Design the hard face of a floor robot's front bumper. It carries a glued rubber sensing edge, 26 high and 16 thick, centred 99 mm above the floor, all the way round.

Zero is the floor, the centreline and the drive axle; the front is toward −y. The body above starts at z = 142. Its widest outline reaches y = −668 in front and 325 to each side at y = −340, and the sensing edge must touch first. Behind the band a castor sweeps a circle of 86 radius about (0, −560), up to z = 100. A flat web, 3 thick, will be welded inside at z = 106 to 109; it hangs from rubber buffers. The edge's lead, 3.5 thick, goes in at x = 70.

The robot weighs up to 325 kg and moves at 1.2 m/s, which is 234 J if a stop fails. Keep 40 mm off the floor. 200 a year.

One strip of 3 mm S235, laser cut flat and rolled, gives a continuous face for the glued edge. Steel welds to the web and bends in a bad hit where plastic would split. A hit with the full 234 J will dent it, and I accept that.

Its plan starts flat at y = −668, swings through radii of 700 and 200, and ends in 70 mm straights at the sides, 661 wide overall. With the rubber on, the bumper stands 16 mm ahead of the body and 20 mm or so outside it. The inner face clears the castor's circle by 19 mm.

The band reaches from z = 56 to 140, 2 mm under the body. In the middle its lower edge arches up to 82, which still leaves 4 mm below the rubber.

A 9 mm hole at x = 70 lets the lead through behind the rubber. Hands and shins meet the cut edges, so they are dressed before powder coating.

The part in build123d (millimetres):

```python
"""Bumper band."""

from build123d import *

EZ = Vector(0, 0, 1)
CUT = Mode.SUBTRACT
UP = (Align.CENTER, Align.CENTER, Align.MIN)
FRONT_Y = -668
BUMPER_Z, ARCH_Z, BUMPER_TOP_Z, BUMPER_T = 56, 82, 140, 3
BUMPER_FLAT, BUMPER_ARCS, BUMPER_LINK, BUMPER_SIDE = 40, ((700, 9), (200, 79)), 10, 70  # plan: outer radius and angle
ARCH_ANGLE = 25  # where the arch ends on the corner
EDGE_Z = 99
EDGE_LEAD_X = 70


def rod(d, low, high, places=(Location(),), mode=Mode.ADD):
    """A cylinder between two heights, at each place."""
    with Locations(*[place * Pos(0, 0, min(low, high)) for place in places]):
        Cylinder(d / 2, abs(high - low), align=UP, mode=mode)


def bore(d, low, high, places=(Location(),)):
    rod(d, low, high, places, CUT)


def outline(*corners, radius=0):
    with BuildSketch(mode=Mode.PRIVATE) as face:
        with BuildLine():
            Polyline(*corners, close=True)
        make_face()
        if radius:
            fillet(face.vertices(), radius)
    return face.sketch


def facing(y, x=0, z=0):
    """An upright plane that looks forward."""
    return Plane((x, y, z), x_dir=(1, 0, 0), z_dir=(0, -1, 0))


def bumper_line(out=0, z=0):
    """The right half of the bumper's plan, a distance out from the band's face."""
    with BuildLine(mode=Mode.PRIVATE) as line:
        edge = Line((0, FRONT_Y - out), (BUMPER_FLAT, FRONT_Y - out))
        for (radius, angle), straight in zip(BUMPER_ARCS, (BUMPER_LINK, BUMPER_SIDE)):
            edge = JernArc(edge @ 1, edge % 1, radius + out, angle)
            edge = Line(edge @ 1, edge @ 1 + (edge % 1) * straight)
    return Pos(0, 0, z) * Wire(line.edges())


def across(a, b):
    return Face(Wire([*a.edges(), Edge.make_line(a @ 1, b @ 1), *b.edges(), Edge.make_line(b @ 0, a @ 0)]))


bend = max(bumper_line().edges(), key=lambda edge: edge.length)
part = (ARCH_ANGLE - BUMPER_ARCS[0][1]) / BUMPER_ARCS[1][1]
arch_end = Plane(bend @ part, x_dir=bend % part, z_dir=(bend % part).cross(EZ))
with BuildPart() as band:
    extrude(across(bumper_line(0, BUMPER_Z), bumper_line(-BUMPER_T, BUMPER_Z)), amount=BUMPER_TOP_Z - BUMPER_Z, dir=EZ)
    extrude(arch_end * outline((13, BUMPER_Z), (-13, ARCH_Z), (-300, ARCH_Z), (-300, 0), (13, 0)), amount=150, both=True, mode=CUT)
    mirror(about=Plane.YZ)
    bore(9, -20, 20, [facing(FRONT_Y, EDGE_LEAD_X, EDGE_Z).location])

result = band.part
```
